Closing the rear of a sewer crawler, this part covers the ends of two drive motors and is what strikes ledges when the machine is dragged backwards with up to 1,000 N. Its joint with the motor housing is 100 mm wide and reaches from 35 below to 27 above the motors' axes. The housing's face holds a 1.5 mm O-ring on a track 81.4 wide, from 31.5 below to 23.5 above, with 10 mm corners. The motors lie 19.5 to each side; their 34 mm cans stand 33 past the joint, and terminals and leads need some 8 more. M4 threads, 10 deep, start 70 ahead of the joint, reached through the housing at 45 to each side, 4 above and 24 below. A tether droops close over the top. Room behind the joint is 90 mm. It must seal at 3 m of water; 150 a year.

A solid aluminium block, milled, tumbled and anodised, takes knocks better than a sheet cover and needs no tooling at this volume.

It is 75 mm long. The underside rises by 13°, so that it rides up on ledges when dragged. The top is a crown of 72 mm radius that falls by 16°, clear of the drooping tether; at the joint it still passes outside the O-ring's track. The rear corners have a 10 mm radius.

Inside, a round-ended room of 75 × 36 mm, 34 deep, clears the cans by 1 mm. A smaller one, 66 × 27 and 42 deep, takes terminals and leads. The thinnest wall round these rooms, under the crown, is about 2 mm, ample for 0.3 bar.

The joint face stays flat, since the groove is in the housing. The screw heads sit 20 mm behind the joint, so 20 + 70 + 10 makes a stock M4 × 100. Their counterbores open into flutes up or down, which let dirt out and the key in.

CAD program (CadQuery, mm):

```python
"""Tail block."""

from math import radians, sqrt, tan
import cadquery as cq

SIDES = (1, -1)  # left, right
CLEARANCE = {2: 2.4, 2.5: 2.9, 3: 3.4, 4: 4.5, 5: 5.5, 6: 6.6, 8: 9}
BELLY = -35
HALF = 50
HOUSING_TOP = 27
TAIL_L, TAIL_EDGE_H, TAIL_SLOPE, TAIL_RISE, TAIL_CROWN_R, TAIL_SEAT = 75, 13.5, 16, 13, 72, 20
TAIL_ROOMS = ((75, 36, 34), (66, 27, 42))  # width, height and depth, for the motors' ends and their leads
TAIL_SCREWS = [(s * 45, h) for s in SIDES for h in (4, -24)]
TAIL_CROWN_H = TAIL_EDGE_H - sqrt(TAIL_CROWN_R ** 2 - HALF ** 2)  # centre of the crown at the joint face

tail = (
    cq.Workplane("XY", origin=(-TAIL_L, 0, BELLY))
    .box(TAIL_L, 2 * HALF, HOUSING_TOP - BELLY, centered=(False, True, False))
    .edges("|Z and <X")
    .fillet(10)
)

crown = cq.Face.makeFromWires(cq.Workplane("YZ", origin=(0, 0, TAIL_CROWN_H)).circle(TAIL_CROWN_R).val())
slope = cq.Vector(-TAIL_L, 0, -TAIL_L * tan(radians(TAIL_SLOPE)))
tail = tail.intersect(cq.Workplane(obj=cq.Solid.extrudeLinear(crown, slope)))

rise = (
    cq.Workplane("XZ")
    .polyline([(0, BELLY), (-TAIL_L, BELLY), (-TAIL_L, BELLY + TAIL_L * tan(radians(TAIL_RISE)))])
    .close()
    .extrude(HALF, both=True)
)
tail = tail.cut(rise)

for wide, high, deep in TAIL_ROOMS:
    tail = tail.cut(cq.Workplane("YZ").slot2D(wide, high).extrude(-deep))

tail = tail.cut(
    cq.Workplane("YZ", origin=(-TAIL_L, 0, 0)).pushPoints(TAIL_SCREWS).circle(7.5 / 2).extrude(TAIL_L - TAIL_SEAT)
)
tail = tail.cut(
    cq.Workplane("YZ", origin=(-TAIL_SEAT, 0, 0)).pushPoints(TAIL_SCREWS).circle(CLEARANCE[4] / 2).extrude(TAIL_SEAT)
)

flute_start, flute_end = -TAIL_L - 10, -TAIL_SEAT - 2
for y, h in TAIL_SCREWS:  # the counterbores open into flutes
    flute = (
        cq.Workplane("XY", origin=((flute_start + flute_end) / 2, y, h))
        .slot2D(flute_end - flute_start, 7)
        .extrude((HOUSING_TOP if h > 0 else BELLY) - h)
    )
    tail = tail.cut(flute)

result = tail
```
